Three motors share one gear case at a robot's elbow, and their three large gears stand one behind another on a common axis. You are designing the pinion that reaches the farthest gear.

From the motor's face: a pilot 110 mm across stands out 5 mm round the shaft; the shaft is 24 mm across and 55 long, with an 8 mm key from 10 to 46 mm and an M8 thread in its end. Your gear has 80 teeth of module 2, 20 degree pressure angle, and lies from 68 to 84 mm. The other two, also 164 mm over their tips, lie from 24 to 40 and from 46 to 62 mm. Their common axis is 111 mm from the motor's. The pinion enters with the motor through a 74 mm bore, which ends at a floor 88 mm deep.

It carries 12 N m continuously and 22 at peak, reversing, at up to 3,400 rpm in grease. We need 800 a year.

The difficulty is passing two gears without touching them. Their tips come within 111 − 82 = 29 mm of the motor's axis, while the pinion's own tip radius is 33 mm. So the 31 teeth stand only at the far end, from 67 to 85 mm, on a 38 mm stem that clears the other gears by 10 mm. On the way in they slide through the other gears' tooth gaps, which must be in line; in place they stand 5 mm past the nearest gear and 3 mm short of the floor.

The stem is bored 24 mm for the whole shaft beyond 8 mm and has a keyway; about 3 mm of steel remains over its corners. In the plain bore the keyway would end against solid steel at 47 mm, where a slotting tool can't run out and part its chip. So the bore has a turned groove there, from 47 to 52 mm. At 32 mm across it just clears the keyway's corners, which lie 31.6 mm across, and leaves (38 − 32) / 2 = 3 mm of steel round it. A 10 mm web beyond the shaft's end takes an M8 × 25 screw, whose head sits in a 15 mm well inside the teeth.

Peak tooth force is 22 / 0.031 = 710 N. The pinion is 16MnCr5, turned, hobbed and case-hardened for wear, then ground on seats and flanks.

The part in CadQuery (millimetres):

```python
"""J4 pinion."""

import math
import cadquery as cq

LEAD_IN = 0.5  # drilled holes have no lead-in
BACKLASH = 0.04
KEY_H, CHIP_ROOM = 3.3, 8  # depth of a DIN 6885 keyway, and the bore beyond it
RELIEF_D, RELIEF_W = 32, 5  # groove at the keyway's end, in which the slotting tool runs out
DRIVE_MODULE, PINION_TEETH, DRIVE_GEAR_W = 2, 31, 16
GEAR_Z = 68
PINION_START, PINION_SEAT = 8, 65
HUB_D, SCREW_D, WELL_D = 38, 9, 15
MOTOR_SHAFT, MOTOR_SHAFT_L, MOTOR_KEY = 24, 55, 8


def polar(r, angle):
    return r * math.cos(math.radians(angle)), r * math.sin(math.radians(angle))


def tooth_half_angle(module, teeth, r, backlash):
    def involute(a):
        return math.tan(a) - a

    pressure = math.radians(20)
    base = module * teeth / 2 * math.cos(pressure)
    return math.degrees((math.pi / 2 - backlash / module) / teeth + involute(pressure) - involute(math.acos(min(1, base / r))))


def flank(module, teeth, backlash, heights):
    """(radius, half angle) of a tooth at heights above the pitch circle, in modules."""
    return [(r, tooth_half_angle(module, teeth, r, backlash)) for r in (module * (teeth / 2 + h) for h in heights)]


def tooth_gaps(module, teeth, start, end):
    """The gaps of an involute gear; a tooth lies on +x."""
    side = flank(module, teeth, BACKLASH * module, (-1.25, -0.1, 1.05))
    flanks = [[polar(r, 360 * k / teeth + s * a) for r, a in side[::-s]] for k in range(teeth) for s in (-1, 1)]
    gaps = cq.Workplane("XY", origin=(0, 0, start)).circle(side[2][0] + 0.4).moveTo(*flanks[0][0])
    for k, (first, middle, last) in enumerate(flanks):
        if k:
            gaps = gaps.lineTo(*first)
        gaps = gaps.threePointArc(middle, last)
    return gaps.close().extrude(end - start)


def tip_d(module, teeth):
    return module * (teeth + 2)


start, end = GEAR_Z - 1, GEAR_Z + DRIVE_GEAR_W + 1
key_end = MOTOR_SHAFT_L - CHIP_ROOM

rim = (
    cq.Workplane("XY", origin=(0, 0, start))
    .circle(tip_d(DRIVE_MODULE, PINION_TEETH) / 2)
    .extrude(end - start)
    .faces("<Z or >Z")
    .edges()
    .chamfer(LEAD_IN)
)
piece = (
    cq.Workplane("XY", origin=(0, 0, PINION_START))
    .circle(HUB_D / 2)
    .extrude(start - PINION_START)
    .union(rim)
    .faces("<Z")
    .workplane()
    .hole(SCREW_D)
    .faces("<Z")
    .workplane()
    .hole(MOTOR_SHAFT, MOTOR_SHAFT_L - PINION_START)
    .faces(">Z")
    .workplane()
    .hole(WELL_D, end - PINION_SEAT)
    .faces("<Z")
    .edges()
    .chamfer(LEAD_IN)
)
piece = piece.cut(tooth_gaps(DRIVE_MODULE, PINION_TEETH, start, end))

# DIN 6885 keyway
keyway = cq.Workplane("XY").box(MOTOR_SHAFT / 2 + KEY_H, MOTOR_KEY, key_end, centered=(False, True, False))
piece = piece.cut(keyway)

# run-out groove
groove = cq.Workplane("XY", origin=(0, 0, key_end)).circle(RELIEF_D / 2).extrude(RELIEF_W)
result = piece.cut(groove)
```
